Users of a benchtop sputter coater change the target foil themselves, and this part clamps the foil's edge to the stainless steel cathode cup. Taking the cup's flat target face as datum, the foil is 51 mm in diameter and 0.1 to 0.5 mm thick, and it lies inside a low rim, 51.15 mm inside and 52 mm outside, that stands 0.5 mm forward; an external M53 × 0.75 thread runs from 2.2 to 7 mm behind the face. The part is tightened by hand with an estimated 3 N m, sits at cathode potential in an air plasma at about 7 Pa, must leave at least 47 mm of foil open to the discharge, and is wanted 200 times a year.

Any foil from 0.1 to 0.5 mm must be gripped without a change of parts, so the clamp is a threaded ring that follows the thickness. It is turned from aluminium. A stainless ring could gall on the stainless cup's fine thread, and in an air plasma aluminium keeps an oxide skin that sputters far more slowly than gold.

The lip is 1.3 mm thick and opens to 48 mm, bevelled to 49 mm at the front. With a 0.1 mm foil the cup's rim stands 0.4 mm proud, and a flat lip would land on it and leave the foil loose. A groove, 0.5 mm deep and 49.2 to 52.2 mm in diameter, takes the rim, so only a land 0.6 mm wide presses on the foil.

The ring is 8 mm high. That keeps at least 3.5 mm of full thread engaged under the thickest foil. Outside it measures 55 mm, which leaves 1 mm of wall round the thread.

CAD program (build123d, mm):

```python
"""Target ring. Clamps a 51 mm (2 inch class) foil, 0.1 to 0.5 thick.

The land that presses on the foil's front is z = 0, and z runs back towards the cup, whose target face lies at z = the foil's thickness.
"""

from build123d import *

UNDER_PLANE = (Align.CENTER, Align.CENTER, Align.MAX)
ELECTRODE_D, RING_H, RING_BORE, RING_LIP, RING_BEVEL = 55, 8, 48, 1.3, 0.5
RING_THREAD, RING_PITCH, RING_SEAT = 53, 0.75, 0.7
NOSE_D = 52
NEST_DEPTH = 0.5
RIM_GROOVE_D, RIM_GROOVE_W = NOSE_D + 0.2, 1.5


def half_section(*points):
    """The outline of a turned piece, as (radius, z) corners."""
    with BuildSketch(Plane.XZ) as section:
        Polygon(*points, align=None)
    return section.sketch


def rim_groove():
    # Room for the cathode's rim, so that the ring bears on the foil alone
    with BuildPart() as groove:
        Cylinder(RIM_GROOVE_D / 2, NEST_DEPTH, align=UNDER_PLANE)
        Hole(RIM_GROOVE_D / 2 - RIM_GROOVE_W)
    return groove.part


rim, bore, seat, top, edge = ELECTRODE_D / 2, RING_BORE / 2, (RING_THREAD - RING_PITCH) / 2, RING_H - RING_LIP, RING_BEVEL - RING_LIP
with BuildPart() as ring:
    revolve(half_section((bore + RING_BEVEL, -RING_LIP), (rim - RING_BEVEL, -RING_LIP), (rim, edge), (rim, top), (RING_THREAD / 2, top),
                         (RING_THREAD / 2, RING_SEAT), (seat, RING_SEAT), (seat, 0), (bore, 0), (bore, edge)))
    add(rim_groove(), mode=Mode.SUBTRACT)

result = ring.part
```
